A stepper motor has a ring-shaped circuit board between its windings and its metal rear housing. Solder joints stand on both sides of it, at up to 48 V. Design one insulating layer that serves both places, 40,000 a year.

Heights are from the stator's rear face.

Below the board: it rests on eight plastic flags, tops at 5.8 mm, between 19.0 and 19.9 mm radius, inside an octagonal rim 48.6 mm across flats. Pin tails hang down to 6.1 mm at the connector, 21.5 mm from the axis. They must be covered.

Above the board: it lies against the housing's floor at 10.5 mm. Wire ends reach 9.3 mm. The floor is an octagon 49.4 mm across flats with a hub of 38 mm, fillets included, in its middle. The connector passes through a window there, 12.2 mm long and centred 21.3 mm from the axis, which must stay open.

It must stay put during assembly.

The tight place is under the pin tails: from the flags at 5.8 mm to the tails at 6.1 mm there is only 0.3 mm. Self-adhesive polyester film, 0.25 mm thick, fits and insulates 48 V easily. It is cut from the roll on a steel-rule die.

One outline serves both places. The octagon is 48.2 mm across flats, 0.2 mm a side inside the plastic rim and well clear of the housing's fillets. The bore of 38.4 mm clears the hub, and still leaves about 0.7 mm of film resting on the flags.

A gap 13.2 mm wide runs through one side, 0.5 mm wider than the window at each end. On the housing it faces the connector. Under the board the film is turned by 180 degrees, so that its closed side covers the pin tails. The open side then leaves one pole uncovered, where only the wire's enamel and the air gap insulate.

CAD program (build123d, mm):

```python
"""Film ring, drawn from z = 0. Counted from the stator's rear face, it starts at 5.8 mm under the board and at 10.25 mm on the housing."""

from build123d import *

FRAME = 56.4
ROOM_R = 2
POLES = 8
FILM_T, FILM_OUT, FILM_BORE = 0.25, 24.1, 38.4
WINDOW_L = 12.2


def octagon(apothem, z=0, corner=0):
    with BuildSketch(Plane.XY.offset(z)) as shape:
        RegularPolygon(apothem, POLES, major_radius=False, rotation=180 / POLES)
        if corner:
            fillet(shape.vertices(), corner)
    return shape.sketch


FILM_OPENING = WINDOW_L + 1

with BuildPart() as film:
    with BuildSketch():
        add(octagon(FILM_OUT, corner=ROOM_R))
        Circle(FILM_BORE / 2, mode=Mode.SUBTRACT)
        Rectangle(FILM_OPENING, FRAME, align=(Align.CENTER, Align.MAX), mode=Mode.SUBTRACT)
    extrude(amount=FILM_T)

result = film.part
```
